At one end of a bag gripper this piece carries and shields the air valves, 300 a year, in a dusty hall that is hosed down. It mounts on a flat end plate with four M6 threads 30 mm either side of the centre line, 125 and 205 mm below the tool face, between bearing housings that begin 60 mm from the centre line and above a moving pad that, within 58 mm of the centre line, rises to 239 mm below the tool face. A valve block of 1.35 kg is held by two M5 screws, 34 mm out from the end plate and 130 down, and 94 out and 195 down; a regulator of 0.42 kg by two more, 136 out and 118 and 158 down. Both are shaken at about 30 m/s².

One bent plate does both jobs: a foot on the end plate, and a wall standing 152 mm out that the valves are screwed to from outside. The wall shields them on that side. The other side stays open for the hoses.

I use 4 mm S235, laser-cut, bent once and painted. The valves and regulator make 0.144 kg m about the bend, and the wall's own 0.62 kg, centred 81 mm out, adds 0.050. At 30 m/s² that is 5.8 N m on a section 140 mm wide, or 5,800 / 373 = 16 MPa. S235 yields at 235 MPa, so the plate also has strength to spare for knocks.

The foot reaches 50 mm to one side of the centre line and the wall's outer face 58 mm to the other, so both pass between the bearing housings. The lower edge is 230 mm below the tool face, 9 mm above the raised pad. The holes are 6.6 mm for the M6 and 5.5 mm for the M5 screws.

The wall's two free corners are rounded to 8 mm, like the foot's. Left square, they could cut a hand that reaches for the hoses.

The part in FreeCAD (millimetres):

```python
"""Valve guard. The end plate's outer face is z = 0, and z points out from it; y points up from the tool face, and x = 0 is the centre line.
VALVE_X and REGULATOR_X are measured from the gripper's middle, which lies 128 behind z = 0."""

import math
import FreeCAD as App
import Part
from FreeCAD import Vector

X, Y, Z = Vector(1, 0, 0), Vector(0, 1, 0), Vector(0, 0, 1)
END_X = 118
END_T = 10
END_SCREWS = [(30, -125), (-30, -125), (30, -205), (-30, -205)]
GUARD_Y = 58
GUARD_L = 152
GUARD_TOP = -90
GUARD_BOTTOM = -230
GUARD_T = 4
VALVE_X, REGULATOR_X = 192, 264
VALVE_SCREWS, REGULATOR_SCREWS = [(VALVE_X - 30, -130), (VALVE_X + 30, -195)], [(REGULATOR_X, -118), (REGULATOR_X, -158)]


def bend_out(thickness):
    return 2.5 * thickness


def bent_profile(x0, x1, thickness, height):
    """The section of a flat on z = 0 from x0 to x1, with a flange bent up at x0, inside radius 1.5 x its thickness."""
    r, out = 1.5 * thickness, bend_out(thickness)

    def on(radius):
        k = radius * math.sqrt(0.5)
        return [Vector(x0, 0, out - radius), Vector(x0 - k, 0, out - k), Vector(x0 - radius, 0, out)]

    inner, outer = on(r), on(out)
    outer_top, inner_top = Vector(x0 - out, 0, height), Vector(x0 - r, 0, height)
    end_top, end_bottom = Vector(x1, 0, thickness), Vector(x1, 0, 0)
    curves = [
        Part.LineSegment(end_bottom, outer[0]),
        Part.Arc(*outer),
        Part.LineSegment(outer[2], outer_top),
        Part.LineSegment(outer_top, inner_top),
        Part.LineSegment(inner_top, inner[2]),
        Part.Arc(*inner),
        Part.LineSegment(inner[0], end_top),
        Part.LineSegment(end_top, end_bottom),
    ]
    return Part.Face(Part.Wire([c.toShape() for c in curves]))


def make_valve_guard():
    root = bend_out(GUARD_T) - GUARD_Y
    section = bent_profile(root, 50, GUARD_T, GUARD_L)
    section.translate(Y * GUARD_BOTTOM)
    guard = section.extrude(Y * (GUARD_TOP - GUARD_BOTTOM))

    # The short edges across the sheet are its free corners
    corners = [e for e in guard.Edges if abs(e.Length - GUARD_T) < 1e-6 and e.CenterOfMass.x > 49]
    guard = guard.makeFillet(8, corners)
    corners = [e for e in guard.Edges if abs(e.Length - GUARD_T) < 1e-6 and e.CenterOfMass.z > GUARD_L - 1]
    guard = guard.makeFillet(8, corners)  # its two free corners, where hands reach for the hoses

    punched = [(Vector(a, b, 0), Z, 6.6) for a, b in END_SCREWS]
    punched += [(Vector(-GUARD_Y, z, x - END_X - END_T), X, 5.5) for x, z in VALVE_SCREWS + REGULATOR_SCREWS]
    for at, way, d in punched:
        guard = guard.cut(Part.makeCylinder(d / 2, 3 * GUARD_T, at - way * GUARD_T, way))
    return guard


result = make_valve_guard()
Part.show(result)
```
